Close the far end of an actuator's track, carry the tip of its lead screw, and stop the carriage if a limit switch fails.

From the track's end face, on the screw's axis, with minus toward the motor:
- The track is two profiles that together measure 36 wide by 34 high round the axis, with a side channel out to 38 mm, between 5.5 and 17 mm above the axis. Screw ports for 4.8 mm screws lie at ±11.5 and ±13.
- The screw's tip is 10 mm across and ends at -1.5. It turns at up to 200 rpm.
- The carriage must stop at -12. It arrives with its nut's end face, a ring from 14.5 to 19.4 mm across, and at worst 2,000 N.
- A steel foot bears on the outside.

20,000 a year, indoors.

Socket, bearing and buffer are all wanted at one place, and a single PA6 moulding can be all three: tough under a blow, and good enough as a bush for a slow, lightly loaded tip.

A boss 12 mm long stands inside the track. Its 10.3 mm bore, with a lead-in, finds the screw's tip, and its end meets the nut at -12. Where the boss, 16.4 mm across, overlaps the nut's ring there are 46 mm², so 2,000 N means 43 MPa. That is close to what damp PA6 stands, so the stop is for a failed switch and not for daily use. A 0.8 mm fillet eases the boss's root.

The face is 3 mm thick with four 5.5 mm holes over the ports. A rim 1.7 mm thick reaches back over both profiles with 0.2 mm of play, and keeps them in line.

The part in CadQuery (millimetres):

```python
"""End cap. x = 0 is the track's end."""

from math import radians, tan
import cadquery as cq

STROKE = 333
OVERRUN = 2
DRAFT = 0.5
SLOPE = tan(radians(DRAFT))
LEAD_IN, ROOT_R = 0.5, 0.8
TIP_D = 10
TRACK_TO = 523.5
TRACK_Y, TRACK_Z, TRACK_R = 18, 17, 1.5
CHANNEL_Y, CHANNEL_Z = 38, 5.5
PORT_Y, PORT_Z = 11.5, 13
PORTS = [(y, z) for z in (PORT_Z, -PORT_Z) for y in (PORT_Y, -PORT_Y)]  # the track's screw ports, and the cap's holes over them
TRACK_SCREW_CLEAR = 5.5
CARRIAGE_X = 142.5
CARRIAGE_L = 68
SOCKET_PLAY = 0.2  # round the track's ends
CAP_FROM, CAP_TO, CAP_RIM = 518, 526.5, 2
CAP_TAPER_Y, CAP_TAPER = 22, 4.5  # the rim falls back along the switch channel
CAP_BUSH_D, BUSH_PLAY = 16.4, 0.3


def drafted(x, amount, grow, angle=DRAFT):
    """The envelope of both profiles, extruded from x with sides that lean in: a square round the screw, and the switch channel."""

    def block(y0, y1, z0, z1):
        outline = cq.Sketch().rect(y1 - y0, z1 - z0).vertices().fillet(TRACK_R + grow)
        return (
            cq.Workplane("YZ", origin=(x, (y0 + y1) / 2, (z0 + z1) / 2))
            .placeSketch(outline)
            .extrude(amount, taper=angle)
        )

    y, z = TRACK_Y + grow, TRACK_Z + grow
    return block(-y, y, -z, z).union(block(0, CHANNEL_Y + grow, CHANNEL_Z - grow, z))


def track_lead_in(mouth, play, size=LEAD_IN):
    """The flare of an opening for the track, whose mouth lies at that x."""
    return drafted(mouth, size, play + size, 45)


def bush(outside, bore, root, tip):
    """A drafted boss about X from root to tip, and its bore with a lead-in at the tip."""
    way = 1 if tip > root else -1
    boss = (
        cq.Workplane("XY")
        .polyline([(root, 0), (root, outside / 2 + 0.2), (tip, outside / 2), (tip, 0)])
        .close()
        .revolve(360, (0, 0, 0), (1, 0, 0))
    )
    hole = (
        cq.Workplane("XY")
        .polyline([
            (root, 0),
            (root, bore / 2),
            (tip - way * LEAD_IN, bore / 2 + abs(tip - root) * SLOPE),
            (tip, bore / 2 + 0.7),
            (tip, 0),
        ])
        .close()
        .revolve(360, (0, 0, 0), (1, 0, 0))
    )
    return boss, hole


def cap_mouth():
    """All that lies behind the end cap's rim."""
    mouth, far = CAP_FROM - TRACK_TO, 2 * CHANNEL_Y
    return (
        cq.Workplane("XY")
        .polyline([
            (mouth, -far),
            (mouth, CAP_TAPER_Y),
            (mouth + CAP_TAPER, CHANNEL_Y + CAP_RIM + 1),
            (mouth + CAP_TAPER, far),
            (-far, far),
            (-far, -far),
        ])
        .close()
        .extrude(far, both=True)
    )


mouth, face = CAP_FROM - TRACK_TO, CAP_TO - TRACK_TO
boss, hole = bush(CAP_BUSH_D, TIP_D + BUSH_PLAY, 0, CARRIAGE_X + CARRIAGE_L / 2 + STROKE + OVERRUN - TRACK_TO)
socket_grow = SOCKET_PLAY - mouth * tan(radians(2 * DRAFT))  # the socket widens towards its mouth
ports = cq.Workplane("YZ").pushPoints(PORTS).circle(TRACK_SCREW_CLEAR / 2).extrude(face)

cap = (
    drafted(mouth, face - mouth, CAP_RIM, 2 * DRAFT)
    .faces(">X").edges().fillet(0.8)
    .cut(drafted(mouth, -mouth, socket_grow, 2 * DRAFT))
    .cut(track_lead_in(mouth, SOCKET_PLAY, 0.7))
    .cut(cap_mouth())
    .union(boss)  # carries the screw's tip and stops the carriage
)
# the edge where the boss stands on the face x = 0
cap = cap.edges(cq.selectors.BoxSelector((-1, -1, -1), (1, 1, 1))).fillet(ROOT_R)
cap = cap.cut(hole).cut(ports)

result = cap
```
